Design the contact through which a robotic mower takes up to 3 A at 21 V from a sprung finger in its dock. It sits on a level plastic seat with a pilot hole for a 2.9 mm screw, which also clamps the lead's ring tag. Measured from that screw, the support's front face is 9.2 mm ahead at its foot and, through its mould draft, 8.9 mm at the top, its top edge is rounded to 1.3 mm, and a ledge 24 mm below the seat ends the room. The finger presses on the front 11 mm below the seat, but may land 8 mm higher or lower on uneven ground. A second contact sits 26 mm to the side, and wet grass must not bridge the two. Each mower has two, so 40,000 are needed a year, for use in rain.

An angle does the whole job: one leg under the screw, one leg in front of the support for the finger. At 40,000 a year it comes from a progressive die as 0.8 mm brass C260, which conducts well and bends without cracking. Barrel plating with nickel then covers the cut edges too.

The upright leg is 24 mm long and stops just above the ledge. Its flat part reaches from about 1 to 23 mm below the seat, so a finger 8 mm off in either direction still lands on it. The inner bend radius of 1.2 mm fits over the support's rounded edge, and the leg's lower end lies against the support's foot. The draft leaves up to 0.3 mm behind the leg higher up, so the foot and the screwed leg share the finger's push.

A width of 12 mm leaves 14 mm to the other contact. At the screw hole, the smallest section, 3 A / (8.8 × 0.8 mm²) is 0.43 A/mm², so heating is no concern.

The model, in build123d:

```python
"""Charge contact. An angle about its screw hole, drawn upside down: the ring tag's side lies on z = 0, the seat's side on z = 0.8, and the front leg, at -x, points to +z."""

from build123d import *

SMALL_CLEAR = 3.2
CONTACT_T, CONTACT_W, CONTACT_H, CONTACT_REACH, CONTACT_HEEL, CONTACT_BEND = 0.8, 12, 24, 10, 5, 1.2

knee, inner = (-CONTACT_REACH, 0, 0), CONTACT_T - CONTACT_REACH
with BuildPart() as contact:
    with BuildSketch(Plane.XZ):
        Polygon((CONTACT_HEEL, 0), (-CONTACT_REACH, 0), (-CONTACT_REACH, CONTACT_H), (inner, CONTACT_H), (inner, CONTACT_T), (CONTACT_HEEL, CONTACT_T), align=None)
    extrude(amount=CONTACT_W / 2, both=True)
    fillet(contact.edges().filter_by(Axis.Y).sort_by_distance(knee)[1], CONTACT_BEND)
    fillet(contact.edges().filter_by(Axis.Y).sort_by_distance(knee)[0], CONTACT_BEND + CONTACT_T)
    Hole(SMALL_CLEAR / 2)

result = contact.part
```
